- Ties the upper ends of two fork-mast rails together.
- Datum: the middle between the rails.
- Each rail is a channel 130 mm deep. Its back is 85 mm from the datum, its flange tips 140 mm.
- Each rail end has two M10 threads, 22 mm deep, at 96 mm from the datum and 35 mm to either side.
- Carriage, ram and chain pulley are put in from above, and must come out again for service.
- A rated load 100 mm off centre makes the carriage push one rail toward the other with about 5 kN.
- Moving parts stop 20 mm below the rail ends.
- 150 a year; dry hall.

Because everything between the rails goes in from above, this tie is screwed on and not welded.

A flat plate of 280 x 130 mm covers both rail ends exactly, with nothing standing out to catch a pallet. At 12 mm thick, M10 x 30 screws reach 18 mm into the threads and stay clear of their bottoms. The 5 kN push is small: across two 11 mm holes the plate still has 108 x 12 mm, so it sees about 4 MPa.

The plate is cut from S355 with its four holes and 4 mm corners in one operation, then painted by itself. The holes' 1 mm of play lets the screws find threads in rails that were not machined after welding.

The part in CadQuery (millimetres):

```python
"""Aux top."""

import cadquery as cq

CLEAR = {3: 3.4, 4: 4.5, 5: 5.5, 6: 6.6, 8: 9, 10: 11, 12: 13.5, 16: 17.5, 20: 22, 24: 25}


def four(x, y):
    return [(-x, -y), (x, -y), (x, y), (-x, y)]


AUX_RAIL, AUX_GAP = dict(w=130, h=55, wall=22), 85


def foot(spots, thread, thickness, w, h):
    """A flat plate w by h with its screw holes, from z = 0 up; here it is the whole part."""
    return (
        cq.Workplane("XY")
        .box(w, h, thickness, centered=(True, True, False))
        .edges("|Z")
        .fillet(4)
        .faces(">Z")
        .workplane(origin=(0, 0, thickness))
        .pushPoints(spots)
        .hole(CLEAR[thread])
    )


result = foot(
    four(AUX_GAP + AUX_RAIL["wall"] / 2, 35), 10, 12,
    2 * (AUX_GAP + AUX_RAIL["h"]), AUX_RAIL["w"],
)
```
